A red lamp sits on a small circuit board behind the face of a fuse carrier. We need the clear pane in front of it, and the pane must also lock the board in place.

Take the board's front face as datum. The board is 1 mm thick, with two upright round-ended slots, 2 wide and 5.2 high, centred 8.8 mm either side of the middle. It slides down into grooves in the carrier, which hold it front and back; only the pane keeps it from sliding up again. Behind the board there is 2.2 mm of room. The carrier's opening is 18.2 wide and 5.5 high, and widens slightly outward. Its lower edge lies 1.6 mm below the slots' centres. The carrier's sloping face is 6.4 mm in front of the board at that lower edge and 7.8 mm at the upper one; finish flush with it, give or take half a millimetre.

The pane goes in from the front by hand and is never removed. The board carries 690 V, so no metal here. Indoor use, 120,000 a year.

Clear flame-retardant polycarbonate suits both jobs: it passes the light and its legs can bend without cracking. It is injection moulded as one piece.

The pane is 18.0 x 5.3 mm and 1.7 mm thick. Its front follows the slope of the carrier's face and bulges about 0.3 mm. Two legs, 1.1 mm thick and 3 mm high, run back through the board's slots. A ledge on each leg stops 0.05 mm short of the board's front, and a barb catches behind it with 0.15 mm of play. This ties the pane to the board, so the pane cannot fall out. The carrier's grooves hold the board front and back, and the legs standing in its slots keep it from sliding up by more than about 0.6 mm.

The barbs point inward and overlap the slots' inner edges by 0.35 mm. The legs spread by that much as they pass, at about 2% strain, which polycarbonate takes once without harm. The 2 mm slots leave room for it outside the legs.

The part in OpenSCAD (millimetres):

```openscad
// Window. A curved pane; its legs snap through the board and so lock it in the carrier.
// The origin is on the carrier's pivot, midway across: x runs to the back, y up the board and z across.
// The board's front face is at x = -2.6 and the centres of its slots are at y = 26.3.

$fn = 96;

WALL = 1.6;
DRAFT = 0.5;
PLAY = 0.2;
WINDOW = [24.7, 30.2];
WINDOW_HALF = 9.2;
LENS_FRONT = [[-9, 24.8], [-10, 27.4], [-10.4, 30.1]];
LENS_T = 1.7;
LEG_T = 1.1;
LEG_H = 3;
LEG_BARB = 0.45;
BARB_PLAY = 0.15;
BOARD_T = 1;
BOARD_U = -1.6;
LEG_AT = [WINDOW_HALF - PLAY - LEG_T, WINDOW[0] + 0.1];
eps = 0.01;

inner = LEG_AT[0];
low = LEG_AT[1];
outer = inner + LEG_T;
front = BOARD_U - BOARD_T - 0.05;
behind = BOARD_U + BARB_PLAY;
u0 = LENS_FRONT[0][0];
u1 = LENS_FRONT[2][0];
w1 = LENS_FRONT[2][1];

// Centre of the circle through three points.
function centre(a, b, c) =
    let (u = b - a, v = c - a, d = 2 * (u[0] * v[1] - u[1] * v[0]))
    a + [v[1] * (u * u) - u[1] * (v * v), u[0] * (v * v) - v[0] * (u * u)] / d;

// Arc from a through b to c, for arcs that don't cross the -x direction.
function arc(a, b, c, steps = 24) =
    let (m = centre(a, b, c), r = norm(a - m),
         from = atan2(a[1] - m[1], a[0] - m[0]),
         to = atan2(c[1] - m[1], c[0] - m[0]))
    [a,
     for (i = [1 : steps - 1])
         let (t = from + (to - from) * i / steps)
         m + r * [cos(t), sin(t)],
     c];

// Inward normal of the edge from a to b of a counterclockwise outline.
function inward(a, b) = [a[1] - b[1], b[0] - a[0]] / norm(b - a);

// Moves every edge of a counterclockwise outline inward by d, with sharp corners.
function inset(points, d) =
    let (n = len(points))
    [for (i = [0 : n - 1])
        let (p = inward(points[(i + n - 1) % n], points[i]),
             q = inward(points[i], points[(i + 1) % n]))
        points[i] + d * (p + q) / (1 + p * q)];

// Extrudes the counterclockwise outline, which has its size at the bottom; it narrows on the way.
module drafted(points, height, lean = DRAFT) {
    n = len(points);
    top = inset(points, height * tan(lean));
    polyhedron(
        points = concat([for (p = points) [p[0], p[1], 0]],
                        [for (p = top) [p[0], p[1], height]]),
        faces = concat([[for (i = [0 : n - 1]) i]],
                       [[for (i = [n - 1 : -1 : 0]) n + i]],
                       [for (i = [0 : n - 1]) [i, n + i, n + (i + 1) % n]],
                       [for (i = [0 : n - 1]) [i, n + (i + 1) % n, (i + 1) % n]]));
}

module lens() {
    linear_extrude(2 * (outer + eps), center = true)
        polygon(concat(arc(LENS_FRONT[0], LENS_FRONT[1], LENS_FRONT[2]),
                       [LENS_FRONT[2] + [LENS_T, 0], LENS_FRONT[0] + [LENS_T, 0]]));
}

// The leg starts inside the lens.
module leg() {
    side = outer + eps;
    root = u0 + LENS_T / 4;
    translate([0, low, 0])
        rotate([0, -90, -90])
            drafted([[side, root], [side, behind + WALL], [inner + PLAY, behind + WALL],
                     [inner - LEG_BARB, behind + 0.3], [inner - LEG_BARB, behind],
                     [inner, behind], [inner, front], [inner - 1, front],
                     [inner - 1, front - 1], [inner, front - 2], [inner, root]], LEG_H);
}

// The space between the drafted ends of the window.
module between_ends() {
    y0 = low - 1;
    y1 = w1 + 1;
    z0 = outer - (y0 - low) * tan(DRAFT);
    z1 = outer - (y1 - low) * tan(DRAFT);
    translate([u1 - 1, 0, 0])
        rotate([90, 0, 90])
            linear_extrude(behind + WALL - u1 + 2)
                polygon([[y0, -z0], [y1, -z1], [y1, z1], [y0, z0]]);
}

intersection() {
    union() {
        lens();
        leg();
        mirror([0, 0, 1]) leg();
    }
    between_ends();
}
```
